A stepper rotor has four toothed cups, each a pack of 22 sheets, 0.5 mm thick. This is the last sheet of each pack, so 40,000 a year.

The sheet before it has five pegs, 1.52 across and 0.25 high, on an 11 mm radius. The pack's outer face must be flat, as on three of the cups it lies against a spacer, 16 across. On two of these a ring magnet, 32 across, surrounds the spacer and lies against the face or 0.1 off it, just where pegs would stand out. The cup is pressed on a shaft of 10.03 over its knurl, clocked by five 3 mm pins, also on an 11 mm radius and midway between the pegs. Outside, 50 teeth face a 34 mm bore with 0.06 of air. Two of the four cups are fitted turned over, and their teeth must then stand half a pitch (3.6°) on from the others. One of these sheets goes first into the bore at assembly. It carries its share of the cup's flux.

Stamped electrical steel carries the flux with little loss, and the pack's common die can make this sheet too. Where the others have pegs, it has 1.5 mm holes right through. They grip the last pegs by 0.02, and the pegs end inside, so the face stays flat.

The outside is 33.88, ground with the finished rotor. Gaps between teeth are 1.45 wide at the tip, 1.05 at the root and 0.8 deep. Teeth thus grow from 0.68 to about 1 mm, and mainly their tips saturate.

The tooth gaps stand 1.8° off the line of the holes. Turned over, the sheet shows them 1.8° to the other side: the 3.6° asked for, without a second die. A 0.3 mm chamfer on the outer face leads the rotor into the bore and leaves 0.2 of the edge at full size.

CAD program (CadQuery, mm):

```python
"""Rotor end sheet. Its chamfer leads the rotor into the stator's bore."""

import cadquery as cq

SPIGOT_D = 34
LEAD_IN = 0.3
SHEET = 0.5
ROTOR_TEETH = 50
TOOTH_PITCH = 360 / ROTOR_TEETH
BORE_D = SPIGOT_D
GAP_W, GAP_ROOT, GAP_DEEP = 1.45, 1.05, 0.8  # between two teeth, which widen toward their roots so that only their tips saturate
PEG_D = 1.5  # half-sheared interlock pegs
AIR_GAP = 0.06
ROTOR_D = BORE_D - 2 * AIR_GAP
CLOCK_HOLES, CLOCK_D, CLOCK_R = 5, 3, 11  # take the pins of the press fixture
CORE_D = 10
ROTOR_GAP_AT = TOOTH_PITCH / 4  # so a cup that is turned over stands half a tooth on


def tooth_gap():
    """Between two teeth whose tips lie at x = 0; it narrows toward its root."""
    flare = (GAP_W - GAP_ROOT) / 2
    outer = (GAP_W + flare) / 2
    root = GAP_ROOT / 2
    return (
        cq.Workplane("XY")
        .polyline([(GAP_DEEP / 2, outer), (-GAP_DEEP, root), (-GAP_DEEP, -root), (GAP_DEEP / 2, -outer)])
        .close()
        .extrude(SHEET)
        .val()
    )


def rotor_gaps():
    gap = tooth_gap()
    return (
        cq.Workplane("XY")
        .polarArray(ROTOR_D / 2, ROTOR_GAP_AT, 360, ROTOR_TEETH)
        .eachpoint(lambda at: gap.moved(at))
    )


# a stack's last sheet has holes for the pegs
sheet = (
    cq.Workplane("XY")
    .circle(ROTOR_D / 2)
    .extrude(SHEET)
    .faces(">Z")
    .edges()
    .chamfer(LEAD_IN)
    .faces(">Z")
    .workplane(origin=(0, 0, 0))
    .hole(CORE_D)
    .polarArray(CLOCK_R, 0, 360, CLOCK_HOLES)
    .hole(CLOCK_D)
    .polarArray(CLOCK_R, 180 / CLOCK_HOLES, 360, CLOCK_HOLES)
    .hole(PEG_D)
)

result = sheet.cut(rotor_gaps())
```
